A depth camera hangs under a horizontal tube, high above a wheelchair, and is tilted by hand. This part joins the tube to the camera's cradle.

Datum: the tilt axis, parallel to the tube.

- Tube: steel, 16 mm in diameter, its axis 46 mm above the datum. Two M4 screws pass down through it, 15 mm to each side of the middle.
- Cradle: an 8 mm thick arm that turns beside this part on an M5 bolt, which presses the two together so that the tilt stays as set. The cradle's back plate is 25 mm high and stands 16 mm ahead of the axis.
- Tilt must stop between 25 and 35 degrees, both ways.
- Camera and cradle weigh about 0.1 kg. A snagged lead may pull sideways with 50 N at the axis.
- Indoors. Five a year.

A saddle and an ear in one small piece, five times a year: that suits printing, in solid PETG. It is printed on its front face, so that the layers run along the ear and the side pull doesn't peel them apart.

The saddle is 48 mm long. A groove fits the tube's lower side. The two M4 screws pass through tube and saddle, so the bracket can't turn on the tube, and 14 mm of plastic lies under it.

The ear is 8 mm thick and 16 mm deep, with a 5.2 mm hole for the tilt bolt. A 50 N side pull, 24 mm below the saddle, makes 1.2 N m, or 7 MPa.

The ear is also the tilt stop. Its front face is 8 mm ahead of the axis, and the corners of the cradle's back plate meet it at 29 degrees each way. They touch 19 mm from the axis, so the ear runs on to 24 mm below it.

The part in build123d (millimetres):

```python
"""Camera bracket. Its origin is on the pitch axis."""

import math
from build123d import *

X = Vector(1, 0, 0)
Z = Vector(0, 0, 1)
CUT = Mode.SUBTRACT
CLEAR = {3: 3.4, 4: 4.5, 5: 5.5, 6: 6.6, 8: 9}  # clearance holes to ISO 273
MAST_D = 16
CAMERA_DROP = 46
CAMERA_EAR = 8
BRACKET_SCREWS = (-15, 15)
SADDLE_Z = 24


def outline(points):
    """A polygon; a third number rounds that corner."""
    with BuildSketch() as sketch:
        with BuildLine():
            Polyline(*[p[:2] for p in points], close=True)
        make_face()
        for p in points:
            if len(p) > 2 and p[2]:
                fillet(sketch.vertices().sort_by_distance((*p[:2], 0))[0], p[2])
    return sketch.sketch


def slab(plane, points, start, end, mode=Mode.ADD):
    extrude(plane.offset(start) * outline(points), end - start, dir=plane.z_dir, mode=mode)


def block(x0, x1, y0, y1, z0, z1, r=0, mode=Mode.ADD):
    slab(Plane.XY, [(x0, y0, r), (x1, y0, r), (x1, y1, r), (x0, y1, r)], z0, z1, mode)


def holes(d, spots, way, length, point=False):
    """Holes from each spot along way; a blind one ends in the drill's 140 degree point."""
    tools = [Solid.make_cylinder(d / 2, length, Plane(p, z_dir=way)) for p in spots]
    if point:
        tools += [Solid.make_cone(d / 2, 0, d / 2 * math.tan(math.radians(20)), Plane(Vector(p) + way * length, z_dir=way)) for p in spots]
    add(tools, mode=CUT)


def across(d, spots, way, width):
    """Holes through a width that lies about each spot."""
    holes(d, [Vector(p) - way * (width / 2) for p in spots], way, width)


with BuildPart() as part:
    e, top = CAMERA_EAR, CAMERA_DROP - 3
    block(-24, 24, -e, 12, SADDLE_Z, top)
    slab(Plane.YZ, [(-e, SADDLE_Z), (-e, -24, 3), (e, -24, 3), (e, SADDLE_Z)], -e / 2, e / 2)
    across(MAST_D, [(0, 0, CAMERA_DROP)], X, 48)
    holes(CLEAR[4], [(x, 0, top) for x in BRACKET_SCREWS], -Z, top - SADDLE_Z)
    across(5.2, [(0, 0, 0)], X, e)

result = part.part
```
